A small spring damper steadies each wheel rocker of an indoor robot. Its fixed end needs something to hold it under the chassis plate.

Take the centre of the damper's fixed eye as datum. The damper lies level and runs forward from there. The plate's underside is 22 above. It has two M4 threads 8.5 outboard of the eye, 18 ahead and 18 behind. The eye is 24 wide across the damper and turns on a 10 mm shoulder screw, put in from outboard, with a shoulder 25 long and an M8 end beyond the eye's inboard face. The spring's seat, 24 across, starts 15 ahead of the eye. Circuit boards begin 34 inboard.

The spring pushes with 42 to 67 N along the damper; allow 200 N with the damper's own force. We need 4,000 a year, the same piece for both sides of the robot.

With 200 N acting 22 mm below the plate, the screws see 200 × 22 = 4.4 N m. Spaced 36 apart they share it as about 120 N of pull and push, which suits M4.

One bend is enough. I cut 4 mm S235 by laser and fold it to an angle 50 wide. One leg lies flat under the plate. The other hangs beside the eye's inboard face and ends 12 below the eye's centre. The screw's shoulder bears on it and its M8 end passes through an 8.2 hole, so tightening the nut doesn't pinch the eye.

The flat leg's underside stays 6 mm above the spring seat, room enough for low screw heads. Width and holes are symmetrical about the eye, so the piece turned half round serves the other side. The eye's hole is drilled after bending, which keeps its distance from the plate true. Zinc plating finishes it.

The model, in FreeCAD:

```python
"""Damper anchor. An angle under the chassis plate, drawn for the right side. The centre of the damper's fixed eye is at x = 114.5, y = 0, z = 174; x points outboard, z up, and the damper runs toward -y."""

import math
import FreeCAD as App
import Part
from FreeCAD import Vector

UPPER_Z = 196
STEEL_T = 4  # the sheet
PIVOT_Y = -56
ARM_X = (98, 148)
ARM_MID = sum(ARM_X) / 2
DAMPER_Z = 174
DAMPER_L = 125
DAMPER_Y = PIVOT_Y + DAMPER_L  # the damper's fixed eye, along the robot; the part is drawn with this as y = 0
ANCHOR_BOLTS = [(ARM_MID, DAMPER_Y + y) for y in (-18, 18)]


def strip(leg_x, top_z, low_z, end_x, thickness, span):
    """Bent sheet: a leg and a flange, with an inner bend radius of one thickness; it spans along y."""
    inner, outer = thickness, 2 * thickness
    bend_x, bend_z = leg_x + outer, top_z - outer

    def spot(x, z):
        return Vector(x, span[0], z)

    def bend(radius):
        mid = radius * math.sqrt(0.5)
        return Part.Arc(spot(bend_x - radius, bend_z), spot(bend_x - mid, bend_z + mid), spot(bend_x, bend_z + radius))

    edges = [
        Part.LineSegment(spot(leg_x, low_z), spot(leg_x, bend_z)),
        bend(outer),
        Part.LineSegment(spot(bend_x, top_z), spot(end_x, top_z)),
        Part.LineSegment(spot(end_x, top_z), spot(end_x, top_z - thickness)),
        Part.LineSegment(spot(end_x, top_z - thickness), spot(bend_x, top_z - thickness)),
        bend(inner),
        Part.LineSegment(spot(leg_x + thickness, bend_z), spot(leg_x + thickness, low_z)),
        Part.LineSegment(spot(leg_x + thickness, low_z), spot(leg_x, low_z)),
    ]
    wire = Part.Wire([e.toShape() for e in edges])
    return Part.Face(wire).extrude(Vector(0, span[1] - span[0], 0))


eye = DAMPER_Z
anchor = strip(ARM_X[0], UPPER_Z, eye - 12, ARM_MID + 8, STEEL_T, (-25, 25))
for x, y in ANCHOR_BOLTS:
    anchor = anchor.cut(Part.makeCylinder(4.5 / 2, 6, Vector(x, y - DAMPER_Y, UPPER_Z - 5)))
anchor = anchor.cut(Part.makeCylinder(8.2 / 2, STEEL_T + 2, Vector(ARM_X[0] - 1, 0, eye), Vector(1, 0, 0)))

result = anchor
Part.show(result)
```
